A press's flywheel idles on two collars that are fixed to the shaft, one at each end of its hub. They also hold a rolling clutch key down in the shaft. Yearly need: 400, as each press takes two.

Take the hub's end face as zero:
- Inward, a bronze bush of 90 mm bore runs to 32 mm, where the clutch ring begins. The ring turns against the collar.
- Outward, 10 mm remain to the part that backs the collar.
- The bush is 104 mm outside, with iron beyond it. The flywheel needs 0.2 mm of end play in all.
- The shaft is 55 mm, with a 16 mm key that stands 4 mm out.
- Opposite that, the 20 mm clutch key lies with its axis 27.5 mm from the shaft's. It turns by up to 47 degrees and carries up to an estimated 1000 N m.

The wheel's rim overhangs one end of the hub, so wheel and belts load that collar with about 850 N and the other with about 400 N, at 224 rpm. Grease comes through the bush.

Each collar is a bearing journal, an end stop and half a keeper for the clutch key. Only half of that key lies in the shaft, and under torque it would climb out. A 20 mm bed through the collar encloses the other half. It leaves 7.5 mm of wall under the journal, so I use quenched and tempered 42CrMo4.

The collar is turned from a slice of tube, with journal and bore in one chucking so that they run true. The journal is 89.94 mm, for 0.06 of play in the bush. The flange is 9.9 mm thick in its 10 mm of room, and two of them leave the 0.2 of end play. At 120 mm diameter it reaches past the bush and bears on the hub's iron as well.

The whole collar is 41.5 mm long and stops 0.5 short of the turning clutch ring. Keyway and bed lie opposite each other, so the same piece can be turned round for the other end.

The part in build123d (millimetres):

```python
"""Clutch collar. Y runs inward from its outer face, so the hub's end face lies at y = 10."""

from collections import namedtuple
from build123d import *

Chamfer = namedtuple("Chamfer", "leg")
RUN = 0.06  # off a journal in an H8 bore
END_PLAY = 0.2
BROKEN, BEVEL, NOSE, LEAD = map(Chamfer, (0.5, 1, 1.5, 2))  # edges of cut pieces
KEY = {8: (7, 4, 3.3, 0.3), 16: (10, 6, 4.3, 0.5)}  # DIN 6885 by width: height, depth in the shaft, in the hub, chamfer
CLUTCH_SEAT_D = 55
SHAFT_KEY_W = 16
COLLAR_D, COLLAR_FLANGE_D, COLLAR_FLANGE_T, COLLAR_L = 90, 120, 10 - END_PLAY / 2, 41.5
ROLL_D = 20
ROLL_AT = (0, -CLUTCH_SEAT_D / 2)
Y = Vector(0, 1, 0)


def outline(corners):
    """A face through the corners, rounded or chamfered where a corner says so."""
    with BuildSketch() as face:
        Polygon(*[c[:2] for c in corners], align=None)
        for u, v, edge in (c for c in corners if len(c) == 3):
            corner = face.vertices().sort_by_distance((u, v, 0))[0]
            if isinstance(edge, Chamfer):
                chamfer(corner, edge.leg)
            else:
                fillet(corner, edge)
    return face.sketch


def both_sides(half):
    return [*half, *[(-c[0], *c[1:]) for c in reversed(half)]]


def slab(plane, corners, amount, both=False, edge=0):
    """An extruded outline, with the edges of its two faces rounded."""
    with BuildPart() as part:
        with BuildSketch(plane):
            add(outline(corners))
        extrude(amount=amount, both=both)
        if edge:
            fillet(part.faces().filter_by(plane).edges(), edge)
    return part.part


def turned(corners, axis=Axis.Z):
    """A revolved outline of (radius, place along Z or Y)."""
    with BuildPart() as part:
        with BuildSketch(Plane.XZ if axis == Axis.Z else Plane.XY):
            add(outline(corners))
        revolve(axis=axis)
    return part.part


def rod(at, way, d, length):
    return Solid.make_cylinder(d / 2, length, Plane(origin=at, z_dir=way))


def cut(*tools):
    add(list(tools), mode=Mode.SUBTRACT)


def drill(at, way, d, depth):
    cut(rod(at, way, d, depth))


def keyway(plane, bore, width, length):
    """A broached keyway in a hub, DIN 6885, toward the plane's second axis."""
    top = bore / 2 + KEY[width][2]
    cut(slab(plane, both_sides([(width / 2, 0), (width / 2, top)]), length))


bore, flange, journal = CLUTCH_SEAT_D / 2, COLLAR_FLANGE_D / 2, (COLLAR_D - RUN) / 2
with BuildPart() as collar:
    add(turned([(bore, 0, BEVEL), (flange, 0, BEVEL), (flange, COLLAR_FLANGE_T, BROKEN), (journal, COLLAR_FLANGE_T), (journal, COLLAR_L, NOSE), (bore, COLLAR_L, BEVEL)], Axis.Y))
    drill((0, 0, ROLL_AT[1]), Y, ROLL_D, COLLAR_L)
    keyway(Plane.XZ, CLUTCH_SEAT_D, SHAFT_KEY_W, -COLLAR_L)

result = collar.part
```
